Please design the lid for a wheel drive's gear case; left and right drives of a floor robot should use the same one, 300,000 a year. Take the arm's pivot axis on the joint face as datum, x toward the axle, z into the case.

The case's outline is a belt of radius 18.2 round the pivot and 23.4 round the axle at x 60; its walls are 1.9 thick. Tapping screws 2.2 × 8 enter it at (14, ±15.6) and (45.5, ±18.4). The lid supports a Ø2 gear pin at x 14 and a Ø3 pin at x 34.4, both reaching z −2.1, and the axle's greased Ø6 stub of unfilled nylon, which turns at 85 rpm, reaches z −2.8 and carries 10 N.

On the pivot the arm swings 25° in a fixed saddle of Ø8.3, from z −4.6 to −7, with up to 17 N. Keep grit and hair out of the gears.

The lid is also half the arm's pivot and the axle's second bearing, so it is moulded in glass-filled nylon, which is stiff and serves as a plain bearing at 10 N and 85 rpm as long as the stub is greased; nylon wears fast on dry nylon.

A 2 mm plate follows the case's outline. Bosses on its outer side give depth to the blind seats: 2.3 mm for the gear pins and 3.1 mm for the axle's stub, whose hole is 6.15 mm with a lead-in. Blind seats also keep hair out.

The trunnion is 8 mm in diameter behind an 11 mm shoulder. It is cored from inside to avoid a thick lump.

Two curved tongues, 1.5 mm high, centre the lid in the case with 0.15 mm of play. The screws have as much room in their holes, (2.5 − 2.2)/2 = 0.15 mm, so tongues and screws together keep the gear pins' seats in place to 0.15 mm. The axle's seat lies beyond the screws: if the lid turns about a point at x 20, the far screws, 31 mm away, stop it after 0.15 mm, and the seat, 40 mm away, has moved 0.15 × 40/31 = 0.19 mm. Everything is symmetrical about the line from pivot to axle, so one mould serves both sides.

CAD program (build123d, mm):

```python
"""Arm cover."""

import math
from build123d import *

WALL = 2
DRAFT = 1
SMALL_CLEAR = 2.5
WHEEL_STAGES = [(0.5, 12, 44, 0.35), (0.6, 12, 56, 0.35), (0.8, 14, 50, 0.3)]  # module, pinion, wheel, shift
ARM_NOSE_R = 18
ARM_TAIL_R = 23.2
ARM_SCREWS = [(s, k * t) for k in (1, -1) for s, t in ((14, 15.6), (45.5, 18.4))]
TRUNNION_D = 8
G1_S, G2_S, ARM_L = (sum(m * (a + b) / 2 for m, a, b, _ in WHEEL_STAGES[:n]) for n in (1, 2, 3))


def sin(a):
    return math.sin(math.radians(a))


def cos(a):
    return math.cos(math.radians(a))


def tan(a):
    return math.tan(math.radians(a))


def bearing(r, a):
    """The point at radius r, a degrees from -y toward +x."""
    return r * sin(a), -r * cos(a)


def outline(*points):
    """A closed outline through the points; a point in square brackets is the middle of an arc."""
    edges, ring = [], [*points, points[0]]
    for k, (a, b) in enumerate(zip(ring, ring[1:])):
        if isinstance(b, list):
            edges.append(Edge.make_three_point_arc(a, tuple(b), ring[k + 2]))
        elif not isinstance(a, list):
            edges.append(Edge.make_line(a, b))
    face = Face(Wire(edges))
    return face if face.normal_at().Z > 0 else -face


def hull(*circles):
    """The belt round circles (x, y, radius), which are listed anticlockwise."""
    def normal(a, b):
        return math.atan2(b[1] - a[1], b[0] - a[0]) - math.acos((a[2] - b[2]) / math.dist(a[:2], b[:2]))

    points = []
    for before, (x, y, r), after in zip(circles[-1:] + circles, circles, circles[1:] + circles):
        start = normal(before, (x, y, r))
        sweep = (normal((x, y, r), after) - start) % math.tau
        first, middle, last = ((x + r * math.cos(start + sweep * f), y + r * math.sin(start + sweep * f)) for f in (0, 0.5, 1))
        points += [first, list(middle), last]
    return outline(*points)


def sector(r0, r1, a0, a1):
    return outline(bearing(r0, a0), bearing(r1, a0), list(bearing(r1, (a0 + a1) / 2)), bearing(r1, a1), bearing(r0, a1), list(bearing(r0, (a0 + a1) / 2)))


def straight(face, z0, z1):
    return Solid.extrude(face.moved(Pos(0, 0, z0)), (0, 0, z1 - z0))


def peg(x, y, d, z0, z1, angle=DRAFT):
    """A round boss or hole of diameter d at z0."""
    plane, height = Plane((x, y, z0), z_dir=(0, 0, z1 - z0)), abs(z1 - z0)
    return Solid.make_cone(d / 2, d / 2 - height * tan(angle), height, plane) if angle else Solid.make_cylinder(d / 2, height, plane)


def bore(x, y, d, z0, z1):
    return peg(x, y, d, z0, z1, 0)


def join(*features):
    add([solid for feature in features for solid in feature.solids()])


def cut(*features):
    add([solid for feature in features for solid in feature.solids()], mode=Mode.SUBTRACT)


def lead_in(x, y, d, z, way):
    """A chamfer at the mouth of a hole that runs from z in the direction way."""
    return Solid.make_cone(d / 2 + 0.3, d / 2 - 0.2, 0.5, Plane((x, y, z), z_dir=(0, 0, way)))


def arm_outline(grow=0):
    return hull((0, 0, ARM_NOSE_R + grow), (ARM_L, 0, ARM_TAIL_R + grow))


with BuildPart() as cover:
    extrude(arm_outline(0.2), -WALL)
    # Inner trunnion with its shoulder; seats of pins and output shaft; pilots that centre it in the case
    join(peg(0, 0, 11, -WALL, -4.5), bore(0, 0, TRUNNION_D, -4.5, -7), peg(G1_S, 0, 5, -WALL, -3.4), peg(G2_S, 0, 6, -WALL, -3.4), peg(ARM_L, 0, 10, -WALL, -4.2))
    join(*[straight(sector(r - 3.3, r - 1.85, a - 50, a + 50).moved(Pos(s, 0)), 0, 1.5) for s, r, a in ((0, ARM_NOSE_R, 270), (ARM_L, ARM_TAIL_R, 90))])
    cut(peg(0, 0, 4.6, 0, -5.4), bore(G1_S, 0, 2.05, 0, -2.3), bore(G2_S, 0, 3.05, 0, -2.3), bore(ARM_L, 0, 6.15, 0, -3.1), lead_in(ARM_L, 0, 6.15, 0, -1),
        *[bore(s, t, SMALL_CLEAR, 0, -WALL) for s, t in ARM_SCREWS])

result = cover.part
```
